Bearing for the propeller shafts of a toy drone, two to a shaft and eight to an aircraft: 800,000 a year.

- Shaft: ground stainless steel, 1.5 mm, up to 9,400 rpm.
- Seat: a round pocket in an ABS tower of 6.7 mm outside diameter, bored to suit the bearing. The shaft enters a 2.1 mm hole in the pocket's floor, and at the upper bearing passes through it.
- At least 2.08 mm lies between the pocket's floor and the gear hub that turns against the bearing's open face. A little of that must stay free as end play.
- Loads: about 0.8 N sideways and 1 N along the shaft.
- It may not turn in its seat, and pressing it in may not crack the tower.
- Nobody will ever oil it.

It must run for life on the oil that it starts with, which points to porous bronze, pressed, sintered and filled with oil. The rubbing speed is π x 1.5 x 9,400 / 60 = 0.74 m/s and the pressure 0.8 / (1.5 x 2) = 0.27 MPa. Their product, 0.2 MPa·m/s, is light duty for this material.

The bore is 1.54 mm, for 0.04 mm of running play. A length of 2.0 mm leaves 0.08 mm to the gear's hub.

The outside is 4.5 mm with ten shallow flutes, 0.2 mm deep. They key it against turning, so the press can be light: a seat 0.03 mm smaller stretches the ABS by only 0.7 %. That stretch is lasting, though, and many oils crack ABS under strain. The bronze must therefore be filled with a polyalphaolefin oil that the oil's maker rates safe on ABS, not with an ester. The die forms the flutes at no extra cost, and at least 1.2 mm of bronze remains under them.

The part in CadQuery (millimetres):

```python
"""Bush."""

import cadquery as cq

BUSH_D = 4.5
BUSH_L = 2.0
BUSH_BORE = 1.54
BUSH_FLUTES = (10, 1.4, 0.2)  # count, radius, depth


def bush_plan():
    """Fluted against turning. The light press stretches its tower by 0.7 % at most; its seat's floor and the gear's hub keep it in."""
    count, radius, depth = BUSH_FLUTES
    return (
        cq.Sketch()
        .circle(BUSH_D / 2)
        .parray(BUSH_D / 2 + radius - depth, 0, 360, count)
        .circle(radius, mode="s")
        .reset()
    )


bush = (
    cq.Workplane("XY")
    .placeSketch(bush_plan())
    .extrude(BUSH_L)
    .faces(">Z")
    .workplane(origin=(0, 0, BUSH_L))
    .hole(BUSH_BORE)
)

result = bush
```
